This rail carries the rollers of a conveyor chain over the casing's upper bend, up to the drive sprocket. There is one on each side wall, 600 a year in all.

Origin: the bend's centre, x toward the tail, z up. The pins run almost level at z = 249, then bend down through 60° on radius 249. At the end of the bend, the next rail's running face continues from radius 239.3. Rollers are 19.05 mm in diameter and 7.6 mm wide, with their middle 15.2 mm from the wall's inner face.

The sprocket's axis is at (-272.5, 209.5) and its tip radius is 48 mm. Belt tensioning moves it up to 40 mm away from the bend or 10 mm toward it.

In a jam, one chain may pull 6.4 kN round the bend. The belt also runs backwards to clear jams; then it is slack here and sags between sprocket and rail. Expect coolant and fine chips.

The rail must carry a hard-pulled chain round a bend and pick up a slack one at its free end. Flat bar of 20 × 5 mm in S235, cut to length, bent and welded to the wall by its edge, does this without machining.

*Width.* The rollers' inner faces are 15.2 + 3.8 = 19 mm from the wall, so 20 mm carries them fully.

*Thickness.* The chain presses with 6,400 / 249 = 25.7 N/mm, 15.2 mm out from the weld. Averaged along the bar, that bends it to 25.7 × 15.2 / (5² / 6) = 94 N/mm². A 3 mm bar would reach 260, past the 235 N/mm² yield point.

*Free end.* The last part turns down by 30° and falls 12 mm. When the belt reverses, sagging rollers meet a slope and not the bar's end.

*Length.* The level part is 185 mm long. With the sprocket at its nearest, the toe still clears the teeth by nearly 8 mm.

The bar has no hand, so one part serves both sides. It is painted with the casing.

The part in CadQuery (millimetres):

```python
"""Head track."""

from math import cos, radians, sin
import cadquery as cq

TRACK_W, TRACK_T = 20, 5  # flat bar of the tracks
INCLINE = 60
CURVE_R = 175  # inside radius of the neck (upper curve) and the knee (lower curve)
NECK_X = 403
TOE_R = 10
TRACK_TOE_L, TRACK_TOE_ANGLE = 20, 30  # a track's toe falls 12, to pick up a slack belt
CARRY_H = 74
ROLLER_D = 19.05
TRACK_PLAY = 0.2
HEAD_X = 130.5
TIP_D = 96
LET_OFF = 10
CREST_R = CURVE_R + CARRY_H
UNDER = ROLLER_D / 2 + TRACK_PLAY


def toward(point, heading, length):
    return point[0] + length * cos(radians(heading)), point[1] + length * sin(radians(heading))


TOE_RUN = (UNDER + TRACK_T + TOE_R) * sin(radians(TRACK_TOE_ANGLE)) + TRACK_TOE_L * cos(radians(TRACK_TOE_ANGLE))
HEAD_TRACK_L = NECK_X - HEAD_X - TIP_D / 2 - LET_OFF - TOE_RUN  # the straight ends of the tracks, as far as their toes

TOP_R = CREST_R - UNDER  # the bar's faces round the crest, which is centred on the origin
BOTTOM_R = TOP_R - TRACK_T
CREST = (0, 0)
TOE = (-HEAD_TRACK_L, BOTTOM_R - TOE_R)  # centre of the toe's bend

toe_top = toward(TOE, 90 + TRACK_TOE_ANGLE, TOE_R + TRACK_T)
toe_bottom = toward(TOE, 90 + TRACK_TOE_ANGLE, TOE_R)

result = (
    cq.Workplane("XZ")
    .moveTo(*toward(toe_top, 180 + TRACK_TOE_ANGLE, TRACK_TOE_L))
    .lineTo(*toe_top)
    .threePointArc(toward(TOE, 90 + TRACK_TOE_ANGLE / 2, TOE_R + TRACK_T), (-HEAD_TRACK_L, TOP_R))
    .lineTo(0, TOP_R)
    .threePointArc(toward(CREST, 90 - INCLINE / 2, TOP_R), toward(CREST, 90 - INCLINE, TOP_R))
    .lineTo(*toward(CREST, 90 - INCLINE, BOTTOM_R))
    .threePointArc(toward(CREST, 90 - INCLINE / 2, BOTTOM_R), (0, BOTTOM_R))
    .lineTo(-HEAD_TRACK_L, BOTTOM_R)
    .threePointArc(toward(TOE, 90 + TRACK_TOE_ANGLE / 2, TOE_R), toe_bottom)
    .lineTo(*toward(toe_bottom, 180 + TRACK_TOE_ANGLE, TRACK_TOE_L))
    .close()
    .extrude(TRACK_W / 2, both=True)
)
```
